A robot arm turns on this plate. Datum: turning axis; u points outward along the arm, v sideways, heights from the bearing's top face.

Below:
- Turning inner ring: bore 20, outside 41, six M3 on radius 14, first at 30 degrees. The fixed outer ring is level with it.
- A 4 mm stop pin hangs at (38.5, 0), and an M3 cable clip at (-44, -12).

Above:
- Motor seat: M3 at (±26, ±14), 3 mm dowels at (-26, 6) and (26, -6).
- Two motor brackets: M3 at u -14, 12, 38, v ±38; dowels at (25, ±38). Their feet reach u 57.5 and v ±47.

A fixed 16 mm hub rises through the middle. Its M3 set screw, at height 3, faces -u in one position and must be reached there. The arm tips the plate with 4.5 N m. 300 a year.

The plate must run true with the bearing yet not rub on its fixed ring. A spigot of 19.97 mm, 2.5 mm deep, centres it in the inner ring. A land 36 mm across and 0.5 mm high lifts the rest clear.

It is milled from 6061-T6, underside first, so that spigot and dowel holes come from one set-up. The 5 mm plate covers both bracket feet, and a tongue 12 mm wide carries the cable clip.

The tipping moment pulls the worst ring screw with 2 × 4.5 / (6 × 0.014) = 107 N, which M3 takes. Those heads are sunk 2 mm.

A 17 mm bore clears the hub. Its set screw is reached through a 3.4 mm hole from the rear edge, in the middle of the plate's thickness. That leaves 0.8 mm above and below, enough for a key hole that carries no load.

The model, in CadQuery:

```python
"""Turret floor."""

from math import cos, radians, sin
import cadquery as cq


def polar(radius, angle, centre=(0, 0)):
    return centre[0] + radius * cos(radians(angle)), centre[1] + radius * sin(radians(angle))


def ring_of(radius, count, first=0):
    return [polar(radius, first + 360 * k / count) for k in range(count)]


def both_sides(*spots):
    return [(x, side * y, *rest) for x, y, *rest in spots for side in SIDES]


def corners_of(length, width, centre=(0, 0)):
    return [(centre[0] + a * length / 2, centre[1] + b * width / 2) for a in SIDES for b in SIDES]


SIDES = (-1, 1)  # near, far
M3_CLEAR = 3.4
M3_SINK, HEAD_SINK = 6.4, 2  # counterbore for an M3 head, and its depth for a button head
LEAD_IN = 0.3
DOWEL = 3
DOWEL_PRESS = 0.02
DECK_T = 2.66
LOWER_TOP = 43.6
PILLAR_L = 87
UPPER_UNDER = LOWER_TOP + PILLAR_L
UPPER_TOP = UPPER_UNDER + DECK_T
YAW_SEAT = 6
YAW_PLAY = 0.03
YAW_BORE = 20
YAW_WIDTH = 12
YAW_INNER_SCREWS = ring_of(14, 6, 30)
YAW_HUB_D = 16
YAW_HUB_SET = 21
STOP_D = 4
STOP_R = 38.5
FLOOR_Z = UPPER_TOP + YAW_SEAT + YAW_WIDTH
FLOOR_LAND_D, FLOOR_SPIGOT = 36, 2.5  # the spigot centres the floor in the bearing's inner ring
FLOOR_LAND, FLOOR_T, FLOOR_REAR, FLOOR_FRONT, FLOOR_HALF, FLOOR_CORNER = 0.5, 5, -32, 57.5, 47, 8
FLOOR_CLIP_AT, FLOOR_TONGUE_W, FLOOR_TONGUE_R = (-44, -12), 12, 3.3  # the cable clip hangs under a tongue of the rear edge
SEAT_SCREWS = corners_of(52, 28)
SEAT_BORE = YAW_HUB_D + 1
SEAT_DOWELS = [(side * 26, -side * 6) for side in SIDES]
FOOT_SCREWS = [(-14, 38), (12, 38), (38, 38)]
FOOT_DOWEL = (25, 38)  # one dowel on each side places that motor bracket's foot

FLOOR_KEY_WAY = (FLOOR_REAR, 0, UPPER_TOP + YAW_HUB_SET - FLOOR_Z)

top = FLOOR_LAND + FLOOR_T

tongue = (
    cq.Workplane("XY", origin=(FLOOR_REAR, FLOOR_CLIP_AT[1], FLOOR_LAND))
    .slot2D(2 * (FLOOR_REAR - FLOOR_CLIP_AT[0]) + FLOOR_TONGUE_W, FLOOR_TONGUE_W)
    .extrude(FLOOR_T)
)
tongue_roots = cq.selectors.BoxSelector(
    (FLOOR_REAR - 1, FLOOR_CLIP_AT[1] - FLOOR_TONGUE_W / 2 - 1, 0),
    (FLOOR_REAR + 1, FLOOR_CLIP_AT[1] + FLOOR_TONGUE_W / 2 + 1, top),
)
plate = (
    cq.Workplane("XY", origin=((FLOOR_REAR + FLOOR_FRONT) / 2, 0, FLOOR_LAND))
    .rect(FLOOR_FRONT - FLOOR_REAR, 2 * FLOOR_HALF)
    .extrude(FLOOR_T)
    .edges("|Z")
    .fillet(FLOOR_CORNER)
    .union(tongue)
    .edges("|Z")
    .edges(tongue_roots)
    .fillet(FLOOR_TONGUE_R)
)

land = cq.Workplane("XY").circle(FLOOR_LAND_D / 2).extrude(FLOOR_LAND)  # bears on the inner ring only
spigot = (
    cq.Workplane("XY")
    .circle((YAW_BORE - YAW_PLAY) / 2)
    .extrude(-FLOOR_SPIGOT)
    .faces("<Z")
    .edges()
    .chamfer(LEAD_IN)
)

# the yaw hub's set screw is reached from the rear edge
key_way = cq.Workplane("YZ", origin=FLOOR_KEY_WAY).circle(M3_CLEAR / 2).extrude(-FLOOR_REAR)

floor = (
    plate.union(land)
    .union(spigot)
    .faces(">Z")
    .workplane(origin=(0, 0, top))
    .pushPoints([FLOOR_CLIP_AT])
    .hole(M3_CLEAR)
    .pushPoints(SEAT_SCREWS + both_sides(*FOOT_SCREWS))
    .hole(3)
    .pushPoints(SEAT_DOWELS + both_sides(FOOT_DOWEL))
    .hole(DOWEL - DOWEL_PRESS)
    .pushPoints([(STOP_R, 0)])
    .hole(STOP_D - DOWEL_PRESS)
    .pushPoints([(0, 0)])
    .hole(SEAT_BORE)
    .pushPoints(YAW_INNER_SCREWS)
    .cboreHole(M3_CLEAR, M3_SINK, HEAD_SINK)
    .cut(key_way)
)

result = floor
```
